- The middle of a rover's balancing lever: it joins two plates and lets them swing about 40° each way.
- Datum: lever axis; z = 0 on the outer face of the first plate.
- Plates: 6 mm thick, at z = 0 to 6 and 15.5 to 21.5, each with a 28 mm hole and two M3 screws at x = ±18 that run through both. Each plate is 44 mm wide here.
- Bearings: two, sealed, 8 × 22 × 7 mm, flush with the plates' outer faces. Between their inner rings sits a fixed sleeve, 12 mm across.
- Load: up to 420 N across the axis at z = 45, in a landing; about 1.2 kN on the nearer bearing.
- Outdoors, with dust and splashes.
- Ten a year are needed.

Two bearings only 14.5 mm apart carry an overhung load, so their seats must be in line. I turn the hub from 6061 bar and bore both ends; the seats are 0.015 mm under size, for a light press, and 7 mm deep.

Between them the bore narrows to 18 mm. This leaves a 2 mm shoulder for each outer ring and 3 mm of air round the fixed sleeve.

Outside, a 28 mm pilot at each end centres a plate with 0.04 mm play, and leaves 3 mm of wall round the bearing. The middle, 9.5 mm long, is 44 mm across like the plates. Its faces keep the plates parallel, and it gives the two M3 screws solid metal to clamp on. Their 3.4 mm holes are drilled in a jig.

The model, in CadQuery:

```python
"""Lever hub."""

import cadquery as cq

CLEAR = {3: 3.4, 4: 4.5, 6: 6.1, 8: 8.2}
SLIP = 0.04
PRESS = 0.03
LEAD_IN = 0.5
LEVER_BEARING = (8, 22, 7)
LEVER_T = 6
SPACER_L = 9.5
LEVER_HUB_D = 44
LEVER_PILOT_D = 28
LEVER_HUB_BORE = 18
LEVER_BOLT_Y = 18
LEVER_L = 2 * LEVER_T + SPACER_L
LEVER_SEAT_D = LEVER_BEARING[1] - PRESS / 2
LEVER_HUB = [(LEVER_PILOT_D - SLIP, 0, LEAD_IN), (LEVER_PILOT_D - SLIP, LEVER_T), (LEVER_HUB_D, LEVER_T, 0.3), (LEVER_HUB_D, LEVER_L - LEVER_T, 0.3), (LEVER_PILOT_D - SLIP, LEVER_L - LEVER_T),
             (LEVER_PILOT_D - SLIP, LEVER_L, LEAD_IN), (LEVER_SEAT_D, LEVER_L, LEAD_IN), (LEVER_SEAT_D, LEVER_L - LEVER_BEARING[2]), (LEVER_HUB_BORE, LEVER_L - LEVER_BEARING[2]),
             (LEVER_HUB_BORE, LEVER_BEARING[2]), (LEVER_SEAT_D, LEVER_BEARING[2]), (LEVER_SEAT_D, 0, LEAD_IN)]


def chamfered(corners):
    """The points (radius, z) of a half section."""
    spots, points = [cq.Vector(c[0] / 2, c[1]) for c in corners], []
    for k, corner in enumerate(corners):
        sides = (spots[k - 1], spots[(k + 1) % len(spots)])
        points += [spots[k] + (side - spots[k]).normalized() * corner[2] for side in sides] if len(corner) > 2 else [spots[k]]
    return [(p.x, p.y) for p in points]


hub = (
    cq.Workplane("XZ")
    .polyline(chamfered(LEVER_HUB))
    .close()
    .revolve(360, (0, 0, 0), (0, 1, 0))
    .faces(">Z")
    .workplane(origin=(0, 0, 0))
    .pushPoints([(LEVER_BOLT_Y, 0), (-LEVER_BOLT_Y, 0)])
    .hole(CLEAR[3])
)

result = hub
```
